- Floor of a boxed magnetizing fixture; it ties box, coil head and bench together. It lies on a 9 mm sole plate. 40 a year.
- Datum: plate centre, x to the right, y to the rear, mm.
- Bench: M8 bolts at (±170, ±110) and (±170, ±154); 8 mm pins pass at (±165, 0).
- Locating blocks: 5 mm dowels at (±165, ±29), M5 screws at (±165, ±20) into the sole plate.
- Corner posts: M6 countersunk screws from below at (±140, ±154).
- Legs: 20 mm across, with 15.9 mm spigots, 2 long, at (±85, ±45), each round an M6 rod that screws into the sole plate, and pressed down with 3.3 kN.
- Front panel: edge 5.4 x 256.6, let in 3 deep at y = −154.
- Splash wall, 2 thick, let in 2: (41, −146) to (41, −31) to (−135, −31), corner radius 11.
- Six M6 earth bolts: (110, −20), (126, −50), (−25, 115), (40, 115), (90, 115), (77, −121.7).
- A 48 mm nest leaves through the centre. Leaks possible.

Most of this plate is a hole pattern, and its accuracy decides where the coil stands. Aluminium is light, takes threads and gives every earth wire one common body. I face 10 mm plate to 9 and mill it to 360 x 340, which leaves 10 mm from the bench bolts' axes to the side edges.

The leg seats are 16 mm across and 2.5 deep, so each leg rests on its shoulder and not on its spigot. The 3.3 kN then lands on the full 9 mm of plate, backed by the sole plate. Post screws are countersunk from below, so the sole plate can lie flat.

The front groove is 5.5 wide and 3 deep. The splash wall's groove is 2.5 wide, leaving room for sealant round the 2 mm wall. A 50 mm hatch lets the nest out, and chips and leaked water with it. The outer edges of both faces are broken by 0.5. The four upright corners are drawn sharp and must be broken by 0.5 as well.

The part in build123d (millimetres):

```python
"""Base plate."""

from build123d import *

CLEAR = {4: 4.5, 5: 5.5, 6: 6.6, 8: 9, 10: 11}  # clearance holes
SINK_D = 13.44  # head of ISO 10642 M6
EDGE = 0.5  # edge break
PLAY = 0.1  # in close seats
ROOM = 0.6  # between the front panel and the splash wall
SEAT = 2  # how far the legs' spigots and the splash wall are let in
DEPTH = 340
BASE_WIDTH = 360
PLATE_T = 9
POST_X, POST_Y = 140, 154
GROOVE_W = 5.5
FRONT_T, TONGUE_T, TONGUE_DEPTH = 10, GROOVE_W - PLAY, 3  # the front panel is let into posts, base and top
FRONT_GROOVE, FRONT_GROOVE_R = (262, GROOVE_W), 2
MOUNT_X, MOUNT_Y = 170, 110
BLOCK_X = 165
BLOCK_SCREW_Y = 20
DOWEL_D = 5
DOWEL_Y = 29
HATCH_D = 50
WALL_X, WALL_Y, WALL_END, WALL_T, WALL_BEND, WALL_GROOVE = 41, -31, -135, 2, 10, 2.5  # splash wall
EARTH_LUGS = [(110, -20), (126, -50), (-25, 115), (40, 115), (90, 115)]  # socket, connector, lid, liner, cooler
FRONT = -POST_Y - TONGUE_T / 2
WALL_START = FRONT + FRONT_T + ROOM
PORT_LEVEL = 39.5
BULKHEADS = [(59, PORT_LEVEL), (95, PORT_LEVEL)]
BULKHEAD_NUT = (24, 5)
STRAP_BOLT = 20
STRAP_X = (BULKHEADS[0][0] + BULKHEADS[1][0]) / 2
STRAP_BACK = FRONT_T + BULKHEAD_NUT[1]
EARTH_BOLTS = EARTH_LUGS + [(STRAP_X, FRONT + STRAP_BACK + STRAP_BOLT)]
LEG_SEAT = 16
ROD_X = 85
ROD_Y = 45
UP = (Align.CENTER, Align.CENTER, Align.MIN)
FLIP = Rot(180, 0, 0)


def corners(x, y):
    return [(-x, -y), (x, -y), (x, y), (-x, y)]


POSTS, RODS, BLOCK_SCREWS = corners(POST_X, POST_Y), corners(ROD_X, ROD_Y), corners(BLOCK_X, BLOCK_SCREW_Y)
DOWELS = corners(BLOCK_X, DOWEL_Y)
BLOCKS = [(-BLOCK_X, 0), (BLOCK_X, 0)]
BENCH_HOLES = corners(MOUNT_X, MOUNT_Y) + corners(MOUNT_X, POST_Y) + BLOCKS


def drill(places, d):
    with Locations(*places):
        Hole(d / 2)


def slab(size, radius, low, high):
    with BuildPart() as part:
        with BuildSketch(Plane.XY.offset(low)):
            RectangleRounded(*size, radius)
        extrude(amount=high - low)
    return part.part


def plate(width):
    with BuildPart() as part:
        Box(width, DEPTH, PLATE_T, align=UP)
        chamfer(part.edges().filter_by(Plane.XY), EDGE)
    return part.part


def front_groove(low):
    add(Pos(Y=-POST_Y) * slab(FRONT_GROOVE, FRONT_GROOVE_R, low, low + TONGUE_DEPTH), mode=Mode.SUBTRACT)


def wall_outline(width):
    with BuildSketch() as outline:
        with BuildLine():
            FilletPolyline((WALL_X, WALL_START), (WALL_X, WALL_Y), (WALL_END, WALL_Y), radius=WALL_BEND + WALL_T / 2)
        trace(line_width=width)
    return outline.sketch


with BuildPart() as part:
    add(plate(BASE_WIDTH))
    drill(BENCH_HOLES, CLEAR[8])
    drill(BLOCK_SCREWS, CLEAR[5])
    drill(DOWELS, DOWEL_D)
    drill(EARTH_BOLTS, 6)  # M6
    with Locations(*[(*at, PLATE_T) for at in RODS]):
        CounterBoreHole(CLEAR[6] / 2, LEG_SEAT / 2, SEAT + EDGE)
    Hole(HATCH_D / 2)
    front_groove(PLATE_T - TONGUE_DEPTH)
    extrude(Pos(Z=PLATE_T) * wall_outline(WALL_GROOVE), SEAT, dir=(0, 0, -1), mode=Mode.SUBTRACT)
    with Locations((WALL_X, WALL_START, PLATE_T), (WALL_END, WALL_Y, PLATE_T)):
        Hole(WALL_GROOVE / 2, SEAT)
    with Locations(*[Pos(*at) * FLIP for at in POSTS]):
        CounterSinkHole(CLEAR[6] / 2, SINK_D / 2, counter_sink_angle=90)  # from below

result = part.part
```
